We need the hook bar that a skid steer loader's attachment plate lifts a mixer bucket by. Datum is the top edge of the bucket's mounting face, and your bar lies at 45 degrees to that face with the loader's edge bearing on its underside.

The mount is 1140 mm wide. The loader's edge wants at least 45 mm of cover outward from the datum. Behind the datum, 17 mm along the bar, lies the bucket's top plate, to which you are welded. Gussets 8 mm thick stand on top of the bar at 270 and 514 mm each side of centre. At the centre an upright stop, 8 mm thick, has a tab that comes up through the bar from 8 to 42 mm outward.

Loaded bucket, doubled for bumps: 33 kN. Outdoors, 300 a year.

A flat bar of 8 mm S355 is enough here. If the whole 33 kN sat on the outer edge and the gussets did nothing, the bending stress at the rear weld would be 33,000 x 69 / (1,140 x 8² / 6), about 190 MPa. Yield is 355 MPa, and the gussets lower the stress further.

The bar is 1,140 mm long and 69 mm deep: 52 mm outward, which covers the loader's edge with 7 mm over, and 17 mm back to the top plate.

The centre slot is 8.4 x 34.4 mm. That is 0.2 mm of play on each side of the tab, so the stop locates the bar in the welding jig. About 10 mm of metal remains outside the slot, more than the plate's thickness. The part is laser cut, with no bends, and painted with the welded body.

The model, in CadQuery:

```python
"""Top lip."""

from math import cos, radians, sin
import cadquery as cq

SHELL_R = 310
SHELL_T = 5
WALL_ANGLE = 45
MOUNT_W, MOUNT_ANGLE, MOUNT_FOOT, MOUNT_T = 1140, 35, (-394.3, 174.4), 8
PAD_L = 420
LIP_ANGLE, LIP_W = 45, 52
STOP_TAB = (-42, -8)
TAB_PLAY = 0.4


def polar(r, angle):
    return cq.Vector(r * cos(radians(angle)), r * sin(radians(angle)))


def wall(along, out=0):
    """A point on the shell's sloping rear wall."""
    return polar(SHELL_R + out, WALL_ANGLE + 90) + polar(along, WALL_ANGLE)


def pad(up, out=0):
    """A point on the mount's face."""
    return cq.Vector(*MOUNT_FOOT) + polar(up, MOUNT_ANGLE) + polar(out, MOUNT_ANGLE + 90)


def lip(along, out=0):
    """A point on the underside of the mount's top lip, from the pads' top edge."""
    return pad(PAD_L) + polar(along, MOUNT_ANGLE - LIP_ANGLE) + polar(out, MOUNT_ANGLE - LIP_ANGLE + 90)


LIP_BACK = (lip(0) - wall(0, SHELL_T)).dot(polar(1, WALL_ANGLE + 90)) / sin(radians(WALL_ANGLE - MOUNT_ANGLE + LIP_ANGLE))

result = (
    cq.Workplane("XY")
    .box(MOUNT_W, LIP_W + LIP_BACK, MOUNT_T, centered=(True, False, False))
    .translate((0, -LIP_W, 0))
    # the slot for the centre stop's tab
    .moveTo(0, sum(STOP_TAB) / 2)
    .rect(MOUNT_T + TAB_PLAY, STOP_TAB[1] - STOP_TAB[0] + TAB_PLAY)
    .cutThruAll()
)
```
